On each side of a pallet truck's battery stands an upright partition, 600 a year in all. From the rear lower corner of the room, the front wall is 196 mm ahead, and the floor bends up into it with a 12 mm inside radius; the lid's underside is 701 up and falls to 676 at the rear. A link's 20 mm pin passes through at 82 ahead, 500 up, and brings 4 kN, about 27 mm inboard of the partition. A boss, 36 across and 18 long, is welded to the inner face there, and the pin sits in both. A battery clamp, 80 wide and 4 thick, has to slide through from outside, centred 94 ahead and 6 mm above the floor; its M6 screws go in at 69 and 119 ahead, 32 up. On the left side only, a charging socket is held by M5 screws 97 ahead, 332 and 448 up, and its leads go inward between them. A 30 mm rail for the door crosses the outer face 299 up.

The link's pin decides the material and the plain shape around it. I use 6 mm S355. The pin sits in 24 mm of plate and boss, and the 4 kN acts 20.5 mm from the middle of that length. So it presses the boss's mouth with 8 + 43 = 51 MPa and the plate's outer face with 43 - 8 = 35 MPa, which S355 bears easily. In the plate alone it would be about 1000 MPa, so the boss must be on before the link is loaded. Because the link pulls 27 mm to one side, the plate also bends, so I keep it whole round the pin, with the nearest window edge 50 mm below its hole.

The plate is laser-cut and fills the room from wall to wall, so it can be welded along its edges. Its top follows the lid. Two windows with 20 mm corners open it up. The upper one lets the charging leads through, and the solid band between the two backs the door's rail. A slot at the floor, 88 mm wide and 17 high, passes the clamp with room to tilt it.

The socket's holes are in every plate, though only the left side uses them, so one blank serves both sides. The pin's hole is reamed after welding.

The model, in build123d:

```python
"""Partition. The room's rear lower corner is at x = 10, z = 170; x runs ahead, z up."""

import math
from build123d import *

SIDES = (-1, 1)  # right, left
PLATE = 6
UPPER_MOVING = (92, 670)
PIN = 20
BOX_L = 270
BOX_TOP = 874
BOX_BROW = 850
BOX_T = 10
TRAY_BEND = 12
TRAY_FLOOR = 170
TRAY_WALL = 206
BATTERY = (180, 560, 340)
BATTERY_TOE = 6
BATTERY_X = TRAY_WALL - TRAY_BEND - BATTERY[0] / 2
CLAMP_W = 80
CLAMP_T = 4
CLAMP_SCREW_Z = 202
CLAMP_SCREWS = [(BATTERY_X + u * 25, CLAMP_SCREW_Z) for u in SIDES]
CHARGE_SOCKET, CHARGE_SIZE = (107, 560), (60, 130, 31)  # in the left door
CHARGE_SCREWS = [(0, v * (CHARGE_SIZE[1] / 2 - 7)) for v in SIDES]
LID_WALL = 3
X, Y, Z = Vector(1, 0, 0), Vector(0, 1, 0), Vector(0, 0, 1)


def outline(points):
    """A face within straight sides; a corner given as (u, v, r) is rounded."""
    corners, edges = [], []
    for a, b, c in zip(points[-1:] + points[:-1], points, points[1:] + points[:1]):
        p, r = Vector(*b[:2]), b[2] if len(b) > 2 else 0
        u, w = (Vector(*a[:2]) - p).normalized(), (Vector(*c[:2]) - p).normalized()
        half = math.radians(u.get_angle(w)) / 2
        corners.append((p + u * r / math.tan(half), p + (u + w).normalized() * (r / math.sin(half) - r), p + w * r / math.tan(half)) if r else (p,))
    for this, after in zip(corners, corners[1:] + corners[:1]):
        if len(this) == 3:
            edges.append(Edge.make_three_point_arc(*this))
        if (after[0] - this[-1]).length > 1e-6:
            edges.append(Edge.make_line(this[-1], after[0]))
    return Face(Wire(edges))


def rect(u0, u1, v0, v1, r=0):
    return outline([(u0, v0, r), (u1, v0, r), (u1, v1, r), (u0, v1, r)])


def disc(d, at=(0, 0)):
    return Face(Wire.make_circle(d / 2, Plane((*at, 0))))


def moved(points, du=0, dv=0, flip=1):
    return [(p[0] + du, flip * (p[1] + dv), *p[2:]) for p in points]


def pad(faces, axis, lo, hi, mode=Mode.ADD, at=Location()):
    """Extrudes a sketch along an axis from lo to hi. The sketch's u, v are y, z for "x"; x, z for "y"; x, y for "z"."""
    lo, hi = sorted((lo, hi))
    plane, way = {"x": (Plane.YZ.offset(lo), X), "y": (Plane.XZ.offset(-lo), Y), "z": (Plane.XY.offset(lo), Z)}[axis]
    sketch = Sketch([face.moved(at * plane.location) for face in (faces if isinstance(faces, list) else [faces])])
    extrude(sketch, hi - lo, dir=(at * Pos(way)).position - at.position, mode=mode)


def cut(faces, axis, lo, hi, at=Location()):
    pad(faces, axis, lo, hi, Mode.SUBTRACT, at)


def holes(d, points, axis, lo, hi, at=Location()):
    cut([disc(d, p) for p in points], axis, lo, hi, at)


def brow(inset=0):
    """The top of the battery box in side view: it falls toward the forks."""
    fall = math.atan2(BOX_TOP - BOX_BROW, 82)
    return [(BOX_L + 30, BOX_TOP - inset), (96 + inset * math.tan(fall / 2), BOX_TOP - inset, 380 - inset), (-27, BOX_TOP - 123 * math.tan(fall) - inset / math.cos(fall))]


with BuildPart() as p:
    pad(outline([(BOX_T, TRAY_FLOOR), (TRAY_WALL - 12, TRAY_FLOOR), (TRAY_WALL, TRAY_FLOOR + 12), (TRAY_WALL, 850), (TRAY_WALL - 20, BOX_TOP), (BOX_T, BOX_TOP)]), "y", 0, PLATE)
    pad(outline([(-27, 0), (BOX_L + 30, 0), *brow(LID_WALL)]), "y", 0, PLATE, Mode.INTERSECT)
    cut([rect(50, 165, 225, 400, 20), rect(50, 165, 510, 610, 20)], "y", 0, PLATE)
    holes(PIN, [UPPER_MOVING], "y", 0, PLATE)
    holes(5, moved(CHARGE_SCREWS, *CHARGE_SOCKET), "y", 0, PLATE)
    cut(rect(BATTERY_X - CLAMP_W / 2 - 4, BATTERY_X + CLAMP_W / 2 + 4, TRAY_FLOOR - 10, TRAY_FLOOR + BATTERY_TOE + 2 * CLAMP_T + 3, 3), "y", 0, PLATE)
    holes(6, CLAMP_SCREWS, "y", 0, PLATE)

result = p.part
```
